The control panel of a benchtop vacuum oven needs a rail behind its lower edge, on the cabinet's floor, and the same piece turned over behind its upper edge, under the roof. That makes 4,000 a year. Dimensions are from the panel's middle, the cabinet's front and the floor's upper face. The panel is 131 mm wide, and its folded rims end 8 mm behind the front. Two M4 studs point back from it, 30 mm left and right of the middle and 15 mm above the floor, and two more as far below the roof. Each may be welded 0.3 mm out of place, and carries a sleeve, 9 mm across, that fills the gap between the panel's sheet and the rail. Their nuts are tightened from inside. Side walls stand 71 mm to the left and 68 mm to the right, and a foot's nut on the floor begins 35.6 mm behind the front. With gauge, valve and controller, the panel should weigh under 2 kg. The bay is dry.

The panel's rims need a face to seat on, and its studs need something to pull against. An angle does both. I fold it from laser-cut 1.21 mm DC01, and it is powder-coated with the cabinet, after welding. Strength decides nothing here: 2 kg on four studs is 2 x 9.81 / 4 = 5 N each. A nut tightened to 1 N m pulls far harder, with about 1 / (0.2 x 0.004) = 1,250 N, but the sleeve backs the sheet there, so it is squeezed and not bent.

The upright face stands 8 mm behind the front, where the rims end, and is 22 mm high, so a 9 mm washer round the stud lies fully on it. The other leg is 26 mm deep. It lies on the floor for spot welds and stops 1.6 mm before the foot's nut. The holes are 5 mm, which gives the M4 studs room for their welding error. Length and holes are symmetrical about the middle, so the piece also fits under the roof when turned over.

The model, in OpenSCAD:

```openscad
// Panel rail. One behind the bottom and one behind the top of the control panel, for its studs

$fn = 96;
eps = 0.01;

GA18 = 1.21;
RIM = 6;
SEAM = 1.5;
RAIL_FACE = 22;
RAIL_LEG = 26;
PANEL_X = [RIM + SEAM, 138.5];
PANEL_MID = (PANEL_X[0] + PANEL_X[1]) / 2;
PANEL_DEEP = 8;
PANEL_STUD_X = [PANEL_MID - 30, PANEL_MID + 30];
PANEL_STUD_RISE = 15;

function arc(c, r, from, to, steps = $fn / 4) =
    [for (i = [0 : steps])
        let (a = from + (to - from) * i / steps)
        c + r * [cos(a), sin(a)]];

module drill(points, d, depth) {
    for (p = points)
        translate(p)
            rotate([-90, 0, 0])
                translate([0, 0, -eps])
                    cylinder(d = d, h = depth + 2 * eps);
}

// A rail along x: one leg lies on the floor, the other faces the front at y.
module angle(length, y, t) {
    bend = [2 * t, 2 * t];
    translate([0, y, 0])
        rotate([90, 0, 90])
            linear_extrude(length, center = true)
                polygon(concat(
                    arc(bend, 2 * t, 180, 270),
                    [[RAIL_LEG, 0], [RAIL_LEG, t]],
                    arc(bend, t, 270, 180),
                    [[t, RAIL_FACE], [0, RAIL_FACE]]
                ));
}

difference() {
    angle(PANEL_X[1] - PANEL_X[0], PANEL_DEEP, GA18);
    drill([for (x = PANEL_STUD_X) [x - PANEL_MID, PANEL_DEEP, PANEL_STUD_RISE]], 5, GA18);
}
```
